If a robot's elbow drive runs away, a lug on the forearm must hit something solid. Two identical blocks on the elbow reducer's flange do this, one for each direction. Radii are from the elbow axis, heights from the flange face.

- Flange: outer radius 162.5 mm, round a reducer body of radius 142 mm.
- Fixing: three neighbouring flange screws, M12 class 12.9, at radius 152 mm and 22.5° apart. They also hold the reducer.
- Lug: radius 166.5 to 191.5 mm, with a pad. It must meet the block 29° from the middle screw, at one end on one block and at the other end on its twin.
- The forearm's side passes at 28 mm height.
- Runaway load: 50 kN along the circle, at radius 179 mm.
- 400 a year.

One symmetric block serves both directions: a ring sector of 58°, so that either end face stands 29° from the middle screw. It is cut by laser from 25 mm S355, and the screw seats are milled.

The sector runs from radius 143 mm, just clear of the reducer's body, to 193 mm, which covers the lug's full width. Its 25 mm height leaves 3 mm under the passing forearm.

The screw heads have to sink below the top, so their seats lie at 12 mm and the 12 mm heads end 1 mm down. A 20 mm counterbore at radius 152 mm would break through the inner face, so each seat is a slot, open toward the reducer.

Direct shear is 50 / 3 = 17 kN a screw. The load's offset adds up to 22 kN, so 39 kN at most. An M12 of class 12.9 shears near 60 kN.

CAD program (CadQuery, mm):

```python
"""Elbow stop."""

from math import cos, radians, sin
import cadquery as cq

CLEAR = {3: 3.4, 4: 4.5, 5: 5.5, 6: 6.6, 8: 9, 10: 11, 12: 13.5, 16: 17.5, 20: 22}
COUNTERBORE = {5: 10, 6: 11, 8: 15, 10: 18, 12: 20, 16: 26}
ELBOW_RV = dict(body=284, pcd=304, holes=16)
ELBOW_STOP_H, ELBOW_STOP_FLOOR, ELBOW_STOP_R, ELBOW_STOP_SPAN, ELBOW_STOP_SCREWS = 25, 12, 193, 58, 3


def polar(r, angle):
    return r * cos(radians(angle)), r * sin(radians(angle))


def sector(r0, r1, span):
    return (
        cq.Workplane("XY")
        .moveTo(*polar(r0, -span / 2))
        .lineTo(*polar(r1, -span / 2))
        .threePointArc((r1, 0), polar(r1, span / 2))
        .lineTo(*polar(r0, span / 2))
        .threePointArc((r0, 0), polar(r0, -span / 2))
        .close()
    )


screw_span = (ELBOW_STOP_SCREWS - 1) * 360 / ELBOW_RV["holes"]
slot_length = ELBOW_RV["pcd"] - ELBOW_RV["body"] + COUNTERBORE[12]

result = (
    sector(ELBOW_RV["body"] / 2 + 1, ELBOW_STOP_R, ELBOW_STOP_SPAN)
    .extrude(ELBOW_STOP_H)
    .copyWorkplane(cq.Workplane("XY", origin=(0, 0, ELBOW_STOP_FLOOR)))
    .polarArray(ELBOW_RV["body"] / 2, -screw_span / 2, screw_span, ELBOW_STOP_SCREWS)
    .slot2D(slot_length, COUNTERBORE[12])
    .cutBlind(ELBOW_STOP_H)
    .copyWorkplane(cq.Workplane("XY"))
    .polarArray(ELBOW_RV["pcd"] / 2, -screw_span / 2, screw_span, ELBOW_STOP_SCREWS)
    .circle(CLEAR[12] / 2)
    .cutBlind(ELBOW_STOP_H)
)
```
